- Links a finger's fixed base to its end link, so that the tip curls as the knuckle bends.
- It should give a little when the fingertip meets an object, and return.
- Two parallel pins of 1.95 mm, 46.47 mm apart; it swings on both.
- It runs in a gap 1.35 mm wide, between the moving link and the fork's cheek.
- Force along the line of the pins: up to 137 N, pull or push.
- Sweat reaches it.
- 1,600 a year.

A straight strip would hardly give at all under this force. A bow on a 72 mm radius stands 2.3 mm off the line between the pins, so it flexes in both directions.

Strip of 1.21 mm fits the 1.35 mm gap with a little play on each side. The bow is 1.6 mm wide. At 137 N the first estimate is 137 × 2.3 / 0.516 mm³ = 610 MPa of bending, plus 70 MPa direct. Pull straightens the bow and lowers this to about 520 MPa; push bends it further, to about 1,060 MPa. That needs 301 rolled to spring temper, with a tensile strength of at least 1,500 MPa: common full-hard strip is only sure to spring back up to 965 MPa. It also stands sweat.

The outline is laser-cut along the grain, since bending wire eyes would leave them open. Closed eyes of 4.5 mm leave 1.25 mm of metal round each reamed hole, and fillets blend them into the bow.

The model, in build123d:

```python
"""Bow spring. Of hard strip, with closed eyes. At its full load of 137 N it bears 520 MPa pulled, 1060 MPa pushed."""

from math import sqrt
from build123d import *

CUT, KEEP = Mode.SUBTRACT, Mode.INTERSECT
LINK = 47.5
REST_BEND = 29  # the end link, with the finger stretched
NEAR_ANCHOR, FAR_ANCHOR = (6.3, 3.8), (6.6, -3.2)  # from the knuckle axis, and from the middle axis in the end link
SPRING_T = 1.21
BOW_W = 1.6
BOW_R = 72
EYE_R = 2.25
PIN_D = 2  # of the reamed holes; the pins are 0.05 mm thinner, so that it swings


def point(place, *xyz):
    return (place * Pos(*xyz)).position


END = Pos(LINK, 0, 0) * Rot(0, REST_BEND, 0)
SPRING_CHORD = point(END, FAR_ANCHOR[0], 0, FAR_ANCHOR[1]) - Vector(NEAR_ANCHOR[0], 0, NEAR_ANCHOR[1])
BOW_DROP = sqrt((BOW_R - BOW_W / 2 + EYE_R) ** 2 - SPRING_CHORD.length ** 2 / 4)  # of the bow's centre; its inner edge touches both eyes


def spring_outline():
    """Two eyes on x, and the bow between them."""
    eyes, centre = (Vector(), Vector(SPRING_CHORD.length, 0)), Vector(SPRING_CHORD.length / 2, -BOW_DROP)
    with BuildSketch() as sketch:
        with Locations(centre):
            Circle(BOW_R + BOW_W / 2)
            Circle(BOW_R - BOW_W / 2 + 0.02, mode=CUT)
        Polygon(centre, *(2 * eye - centre for eye in eyes[::-1]), align=None, mode=KEEP)
        with Locations(*eyes):
            Circle(EYE_R)
        fillet([v for v in sketch.vertices() if abs((Vector(v) - centre).length - BOW_R - BOW_W / 2) < 0.001], EYE_R)
    return sketch.face()


with BuildPart() as part:
    extrude(spring_outline(), SPRING_T / 2, both=True)
    with Locations((0, 0), (SPRING_CHORD.length, 0)):
        Hole(PIN_D / 2)

result = part.part
```
